Hollow motor shaft for a robot joint. Positions run from its front end, in mm.

- Front bearing: bore 40, 0 to 7.
- Wave generator of the gear: bore 46, driven by a flat, 7 to 21.
- Shaft seal: for 50 diameter, 45 to 49.
- Magnet rotor: bore 50, bonded, 53 to 86.
- Rear bearing: bore 40, 89 to 96.
- Brake clutch: two washers for 40 diameter, driven by a flat 19.2 from the axis, and a spring, from 96. A 1 mm retaining ring holds them at 104.8.
- Code disc: bore 39, 106.8 to 109.8.
- Inside the rear end: a bearing 32 across and 4 wide. A fixed tube of 28 diameter passes through the shaft.
- Loads: 4.1 N·m at peak; the clutch slips at 4.5. A 245 N spring pushes the shaft rearward through the front bearing.
- Speed 2,020 rpm; grease at the front, dry behind the seal.
- 10,000 a year.

Torque hardly matters here: 4.5 N·m makes under 1 MPa of shear at the clutch's flat. The running surfaces decide the material. The seal's lip rubs at π × 0.05 × 2,020 / 60 = 5.3 m/s, and three bearings need firm seats. So the shaft is turned from quenched and tempered 42CrMo4 tube, and its bearing seats are ground. At about 30 HRC the tube is still too soft for the lip, which needs 55 HRC above 4 m/s. The seal's track, from 44 to 50, is therefore induction hardened to at least 55 HRC and then plunge ground to Ra 0.2 to 0.8, so that no spiral marks pump grease past the lip. Tube stock saves most of the boring.

The 30 mm bore leaves 1 mm all round the fixed tube. Diameters rise from the front end to a 53 mm collar, so gear and rotor slide on from that side and the rotor stops on the collar. Behind it, a shoulder takes the spring's push into the rear bearing.

One flat 1 mm deep drives the wave generator, and one 0.8 mm deep the clutch washers. A 0.5 mm step locates the code disc. The thinnest wall, at the rear flat over the inner bearing, is 3.2 mm.

The part in CadQuery (millimetres):

```python
"""Large motor shaft. z = 0 is the joint's output face, and the shaft's front end lies at z = 9."""

import cadquery as cq

LEAD_IN = 0.5
BEARING_FIT = 0.01
BEARING_W = 7
TUBE_BEARING_W = 4
WAVE_ROOM = 3
HUB_STEP = 0.5
STAR_T = 1.8
WASHER_T, FACING_T, CLUTCH_FLAT = 1.2, 0.8, 0.8
RETAINER_T = 1
RETAINER_GROOVE = (1.1, 0.5)
DISC_HUB = 3

# z runs from the output face to the lid, x toward the side port; radii end in _r
hub, gear_w, spline_w = 16, 42, 11
stack, winding, rotor_r = 29, 3.5, 25
front, rear, inner = ("6808", 40, 52), ("6808", 40, 52), ("6705", 25, 32)
cam_r, bore_r = 23, 15

stack_z = hub + gear_w + 2.5 + winding
floor = stack_z + stack + winding + 1.5  # of the motor cup
star_z = floor + BEARING_W
arms_z = star_z + WASHER_T + FACING_T
clutch_z = arms_z + STAR_T + FACING_T + WASHER_T  # foot of its spring
retainer_z = clutch_z + WAVE_ROOM
disc_z = retainer_z + RETAINER_T + 1
shaft_end = disc_z + DISC_HUB
cam_end = hub + spline_w + 3

z0, front, rear, rotor = hub - BEARING_W, front[1] / 2, rear[1] / 2, rotor_r - 0.02
collar = stack_z + stack + 2
seat, bore = shaft_end - TUBE_BEARING_W, (inner[2] - BEARING_FIT) / 2
width, depth = RETAINER_GROOVE

# The outside, from the front end to the rear
shaft_section = [
    (front - LEAD_IN, z0), (front, z0 + LEAD_IN), (front, hub),
    (cam_r - LEAD_IN, hub), (cam_r, hub + LEAD_IN), (cam_r, cam_end),
    (rotor - LEAD_IN, cam_end), (rotor, cam_end + 1.5), (rotor, collar),
    (rotor_r + 1.5, collar), (rotor_r + 1.5, floor - 1),
    (rear + 1.3, floor - 1), (rear + 1.3, floor), (rear, floor), (rear, disc_z),
    (rear - HUB_STEP, disc_z), (rear - HUB_STEP, shaft_end - 0.3), (rear - HUB_STEP - 0.3, shaft_end),
]
bore_section = [
    (bore + 0.3, shaft_end), (bore, shaft_end - 0.3), (bore, seat),
    (bore - 0.7, seat), (bore - 0.7, seat - 1), (bore_r, seat - 1), (bore_r, z0),
]

piece = (
    cq.Workplane("XZ")
    .polyline(shaft_section + bore_section)
    .close()
    .revolve(360, (0, 0, 0), (0, 1, 0))
)

retainer_groove = (
    cq.Workplane("XY", origin=(0, 0, retainer_z + RETAINER_T - width))
    .circle(rear + 1)
    .circle(rear - depth)
    .extrude(width)
)
piece = piece.cut(retainer_groove)

# flat that drives the clutch washers
piece = piece.cut(
    cq.Workplane("XY", origin=(rear - CLUTCH_FLAT + 2, 0, star_z))
    .box(4, 2 * rear, shaft_end - star_z, centered=(True, True, False))
)

# flat that drives the wave generator
piece = piece.cut(
    cq.Workplane("XY", origin=(cam_r + 1, 0, hub))
    .box(4, 2 * cam_r, cam_end - hub, centered=(True, True, False))
)

result = piece
```
